Good packs leave the belts through a wall and drop onto a chute of small wheels. Without help their noses would dive between the wheels. Bridge that gap so that a pack also runs off from rest.

Datum: x outward from the wall's outer face, y back from the packs' centre line, z up from the belts' top.
- Packs: 70 long, 178 wide, 40 to 100 g. The belts end at x -6.5.
- Slot in the wall: y -106 to 96, lower edge z -12.5.
- Wall threads: M4 at y -120 and 114, z -22.5.
- Wheel tops: the first at x 33, z -32; each next one 15.5 further out and 3.9 lower.
- A light flap shuts against your piece: its side edges, at y -108 and 102, stop at x 1.5 and reach down to z -15.5.

100 a year, indoors.

A pack must start to slide by its own weight, so the slope has to beat friction. I choose 26 degrees: tan 26 = 0.49, against the 0.3 or so that I expect of plastic on smooth steel. Bare stainless steel 304, 1.5 mm, gives that surface without a coat. It is laser cut and folded once.

The plate stands on the wall, bends over at z -7 and runs down for 56 mm. The crest is below the belts, so a nose can't catch on it. The slope points at the top of the fourth wheel and passes about 5 mm over the second, so the nose lands on a wheel and not between two.

It is 198 mm wide for a 178 mm pack. Two ears at the sides carry the screws, in slots that allow 1 mm up or down. The ears reach up to z -11.5 and so overlap the flap's edges by 4 mm, which gives it a stop.

The part in FreeCAD (millimetres):

```python
"""Transfer plate. Screwed to the right wall under the exit; it carries a pack's nose from the belts over the first wheels of the chute.
The brief's datum lies at x 225, y 346, z 864.5 here; the axes point the same way."""

import math

import FreeCAD as App
import Part
from FreeCAD import Vector

SHELL = 1.5
WIDTH = 450
HALF = WIDTH / 2
TRANSFER_Y, TRANSFER_EARS, TRANSFER_Z = (244, 442), 28, (831, 854.5)
TRANSFER_SLOPE, TRANSFER_LENGTH = 26, 56  # from 7 under the belt's top, aimed at the top of the fourth wheel
TRANSFER_SCREWS = [(y, 842) for y in (TRANSFER_Y[0] - 18, TRANSFER_Y[1] + 18)]
CLEAR = {3: 3.4, 4: 4.5, 5: 5.5, 6: 6.6, 8: 9, 12: 13}
EAST = Vector(1, 0, 0)
UP = Vector(0, 0, 1)


def slant_fold(start, end, out, up, t, angle, leg):
    """A bend through any angle along an edge of the sheet's outer face, and a leg of this length beyond it: it leaves toward out and turns toward up."""
    centre = start + up * (2 * t)

    def on_arc(radius, turn):
        a = math.radians(turn)
        return centre + out * (radius * math.sin(a)) - up * (radius * math.cos(a))

    a = math.radians(angle)
    along = (out * math.cos(a) + up * math.sin(a)) * leg
    outer = [on_arc(2 * t, turn) for turn in (0, angle / 2, angle)]
    inner = [on_arc(t, turn) for turn in (0, angle / 2, angle)]
    section = Part.Wire([
        Part.Arc(*outer).toShape(),
        Part.makeLine(outer[2], outer[2] + along),
        Part.makeLine(outer[2] + along, inner[2] + along),
        Part.makeLine(inner[2] + along, inner[2]),
        Part.Arc(*reversed(inner)).toShape(),
        Part.makeLine(inner[0], outer[0]),
    ])
    return Part.Face(section).extrude(end - start)


def slot(y, z, spacing, width):
    """An upright slot through the sheet, with this spacing between the centres of its ends."""
    r, h = width / 2, spacing / 2
    a, b = Vector(HALF, y - r, z + h), Vector(HALF, y + r, z + h)
    c, d = Vector(HALF, y + r, z - h), Vector(HALF, y - r, z - h)
    outline = Part.Wire([
        Part.Arc(a, Vector(HALF, y, z + h + r), b).toShape(),
        Part.makeLine(b, c),
        Part.Arc(c, Vector(HALF, y, z - h - r), d).toShape(),
        Part.makeLine(d, a),
    ])
    return Part.Face(outline).extrude(EAST * SHELL)


(front, rear), (low, high) = TRANSFER_Y, TRANSFER_Z
ears = Part.makeBox(SHELL, rear - front + 2 * TRANSFER_EARS, high - low - SHELL, Vector(HALF, front - TRANSFER_EARS, low))
ears = ears.makeFillet(3, [e for e in ears.Edges if e.BoundBox.XLength > SHELL / 2])
plate = ears.fuse(Part.makeBox(SHELL, rear - front, high - low, Vector(HALF, front, low)))
for y, z in TRANSFER_SCREWS:
    plate = plate.cut(slot(y, z, 2, CLEAR[4]))
fold = slant_fold(Vector(HALF, front, high), Vector(HALF, rear, high), UP, EAST, SHELL, 90 + TRANSFER_SLOPE, TRANSFER_LENGTH)
plate = plate.fuse(fold).removeSplitter()

result = plate
Part.show(result)
```
